- 200 a year, for a robot carriage on a floor rail.
- Pulls the moving end of the cable chain along with the carriage.
- Datum: the top outer edge of the carriage's deck, a 20 mm steel plate that can be tapped.
- The chain's end bracket sits on a level face 17 mm below the deck's top. Its two M5 screws stand 110 and 220 mm out from the edge, on one line square to it.
- Along the edge, a cable guard begins 50 mm from that line.
- Loads at the chain's middle, 165 mm out: up to 100 N down and 100 N along the travel, reversing with every move.
- Dry indoor use, in view.

The chain's seat lies lower than the deck, so one strip with a joggle does the job without a weld. It is S235, 6 mm thick and 90 mm wide, which keeps it 5 mm off the cable guard.

The strip is laser cut, joggled by 23 mm at 45°, tapped and powder coated. The first bend begins about 4 mm beyond the deck's edge, so the flat part seats fully.

Two M8 screws, 56 mm apart and 19 mm in from the edge, hold it to the deck. A pull along the travel turns the bracket with 100 N × 184 mm, which puts about 330 N on each screw. The downward load bends the strip at the deck's edge to 16,500/(90×6²/6) = 31 MPa. The chain's M5 screws are tapped straight into the 6 mm plate, so no nuts are needed underneath.

The part in build123d (millimetres):

```python
"""Tow bracket."""

import math
from typing import NamedTuple
from build123d import *

class Screws(NamedTuple):
    """A set of screws: thread, length, the thickness that they clamp, their places on the joint face, and the washer under each head."""
    m: int
    length: int
    grip: float
    points: tuple
    kind: str = "ISO4762"
    washer: tuple = (0, 0, 0)


def grid(xs, ys):
    return tuple((x, y) for x in xs for y in ys)


def row(pitch, count, middle=0.0):
    return tuple(middle + pitch * (k - (count - 1) / 2) for k in range(count))


def level(z, way=1, x=0, y=0):
    return Plane((x, y, z), x_dir=(1, 0, 0), z_dir=(0, 0, way))


def side(y, way=1, x=0, z=0):
    return Plane((x, y, z), x_dir=(-way, 0, 0), z_dir=(0, way, 0))


PITCH = {3: 0.5, 4: 0.7, 5: 0.8, 6: 1, 8: 1.25, 10: 1.5, 12: 1.75, 16: 2}
CLEARANCE = {3: 3.4, 4: 4.5, 5: 5.5, 6: 6.6, 8: 9, 10: 11, 12: 13.5}
COUNTERBORE = {3: 6.5, 4: 8, 5: 10, 6: 11, 8: 15, 10: 18, 12: 22}
WASHER_SPOT = {6: 14, 8: 17, 12: 26}
DECK_Z = 280
PAD = (70, 176, 12)
CHAIN_X = 487
CHAIN_MOVING_Y = -40
CHAIN_RISE = 249
CHAIN_CLAMP = -55
TROUGH_T = 2
CHAIN_Z = PAD[2] + TROUGH_T
CHAIN_END_SCREWS = Screws(5, 12, 6, grid(row(110, 2), (CHAIN_CLAMP,)))
DECK_X = (-448, 322)
TOW_Y, TOW_W, TOW_T = CHAIN_MOVING_Y + CHAIN_CLAMP, 90, 6
TOW_SCREWS = Screws(8, 25, TOW_T, grid((303,), row(56, 2, TOW_Y)))
TOW_TOP = CHAIN_Z + CHAIN_RISE
UP = (Align.CENTER, Align.CENTER, Align.MIN)
CUT = Mode.SUBTRACT


def outline(points, plane=Plane.XY):
    """A closed sketch. A third number rounds that corner, or chamfers it if it is negative."""
    if sum(a[0] * b[1] - a[1] * b[0] for a, b in zip(points, [*points[1:], points[0]])) < 0:
        points = points[::-1]
    with BuildSketch(plane) as sketch:
        Polygon(*[p[:2] for p in points], align=None)
        for x, y, size in [p for p in points if len(p) > 2]:
            corner = sketch.vertices().sort_by_distance((x, y, 0))[0]
            fillet(corner, size) if size > 0 else chamfer(corner, -size)
    return sketch.sketch


def rod(d, z0, z1, plane=Plane.XY, points=((0, 0),), mode=Mode.ADD):
    with Locations([plane.location * Pos(x, y, min(z0, z1)) for x, y in points]):
        Cylinder(d / 2, abs(z1 - z0), align=UP, mode=mode)


def bore(d, z0, z1, plane=Plane.XY, points=((0, 0),)):
    rod(d, z0, z1, plane, points, CUT)


def thread_depth(screws):
    return math.ceil(screws.length - screws.grip - screws.washer[2] + 1.5 * PITCH[screws.m])


def tap(screws, plane=Plane.XY, through=0):
    """Tapped holes below the joint face: through a wall, or blind with the drill going three pitches deeper."""
    bore(screws.m, -(through or thread_depth(screws)), 0, plane, screws.points)
    if not through:
        bore(screws.m - PITCH[screws.m], -thread_depth(screws) - 3 * PITCH[screws.m], 0, plane, screws.points)


def clear(screws, plane=Plane.XY, sink=0):
    """Clearance holes above the joint face, countersunk or counterbored; sink: the height of the metal over the heads' seats."""
    bore(CLEARANCE[screws.m], 0, screws.grip, plane, screws.points)
    if screws.kind == "ISO10642":
        with Locations([plane.location * Pos(x, y, screws.grip - 1.12 * screws.m) for x, y in screws.points]):
            Cone(0, 1.12 * screws.m + sink, 1.12 * screws.m + sink, align=UP, mode=CUT)
    elif sink:
        bore((WASHER_SPOT if screws.washer[2] else COUNTERBORE)[screws.m], screws.grip, screws.grip + sink, plane, screws.points)


def folded(line, t, plane):
    """The section of a folded sheet: line is its middle, and each inside radius is one thickness."""
    points = [Vector(*p) for p in line]
    ways = [(b - a).normalized() for a, b in zip(points, points[1:])]
    left, right = [], []
    for p, before, after in zip(points, [ways[0], *ways], [*ways, ways[-1]]):
        shift = Vector(0, 0, 1).cross(before + after) * (t / 2 / (1 + before.dot(after)))
        turn = before.cross(after).Z
        radii = [(), ()] if abs(turn) < 1e-6 else [(t,), (2 * t,)] if turn > 0 else [(2 * t,), (t,)]
        left.append(((p + shift).X, (p + shift).Y, *radii[0]))
        right.append(((p - shift).X, (p - shift).Y, *radii[1]))
    return outline(left + right[::-1], plane)


TOW_DROP = DECK_Z + TOW_T - TOW_TOP
TOW_LINE = [(-34, TOW_T / 2), (8, TOW_T / 2), (8 + TOW_DROP, TOW_T / 2 - TOW_DROP), (CHAIN_X + 73 - DECK_X[1], TOW_T / 2 - TOW_DROP)]

with BuildPart() as bracket:
    extrude(folded(TOW_LINE, TOW_T, side(0, -1)), amount=TOW_W / 2, both=True)
    clear(TOW_SCREWS, level(0, x=-DECK_X[1], y=-TOW_Y))
    tap(CHAIN_END_SCREWS, level(TOW_TOP - DECK_Z, x=CHAIN_X - DECK_X[1], y=CHAIN_MOVING_Y - TOW_Y), through=TOW_T)

result = bracket.part
```
